A drive wheel has its motor inside, with the magnets turning round a fixed stator. The ring between magnets and tyre is yours to design. Take the wheel's mid-plane as datum.
- Magnets: a 30-pole ring, 99.92 mm outside and 16 mm long, bonded in, centred on the mid-plane and slid in from the outer side. Its bore is 94 mm, and nothing may stand further in than that.
- Two covers carry the bearings. They seat at +18 and −18 mm, are 115 mm across, and each has a spigot of 99.96 mm, 2 mm long. Six M3 x 8 screws on a 107 mm circle go through 3 mm of cover.
- Tyre: rubber bonded on the outside, 140 mm finished diameter.
- The ring closes the magnets' flux path and passes 7 N m to the tyre.
- 600 a year.

The flux path calls for a magnetic material, so aluminium is out. Mild steel S235 does it and takes bonded rubber once phosphated.

It is a turned ring, 114 mm outside, 100 mm inside and 36 mm wide. The screws set the 7 mm wall: an M3 thread on the 107 mm circle leaves 2 mm of steel on each side. The plain 100 mm bore serves magnets and covers alike. Both spigots fit it with 0.04 mm of play, so magnets, bearings and tread share one axis.

A ledge 2 mm wide at −8 mm, with a 98 mm bore, stops the magnets at the right depth. It stands only 1 mm proud, so it stays behind the magnets' own bore.

Each face has six M3 holes, tapped 7 mm for the 5 mm that the screws reach. They are drilled 9.5 mm at full width and so end 8.5 mm from the mid-plane, just clear of the magnets. Only the drill's point goes on, 0.75 mm deeper to 7.75 mm. It enters the steel behind the poles by 0.25 mm, as a cone less than 1 mm across, too little to matter to the flux.

The part in CadQuery (millimetres):

```python
"""Rotor ring."""

import cadquery as cq

RING_D, RING_BORE, RING_W, RING_LEDGE_D, RING_LEDGE_W = 114, 100, 36, 98, 2
HUB_PCD, HUB_SCREWS, HUB_TAP, HUB_DRILL = 107, 6, 7, 9.5
STACK = 16


def turned(profile):
    """A round piece, from the corners (diameter, z) of its half section."""
    return cq.Workplane("XZ").polyline([(d / 2, z) for d, z in profile]).close().revolve(360, (0, 0), (0, 1))


z, ledge = RING_W / 2, -STACK / 2
ring = turned([(RING_D, -z), (RING_D, z), (RING_BORE + 0.8, z), (RING_BORE, z - 0.4), (RING_BORE, ledge), (RING_LEDGE_D, ledge),
               (RING_LEDGE_D, ledge - RING_LEDGE_W), (RING_BORE, ledge - RING_LEDGE_W), (RING_BORE, 0.4 - z), (RING_BORE + 0.8, -z)])
for face in (">Z", "<Z"):
    ring = (
        ring.faces(face).workplane(origin=(0, 0, 0))
        .polarArray(HUB_PCD / 2, 0, 360, HUB_SCREWS)
        .cboreHole(2.5, 3, HUB_TAP, HUB_DRILL)  # M3
    )

result = ring
```
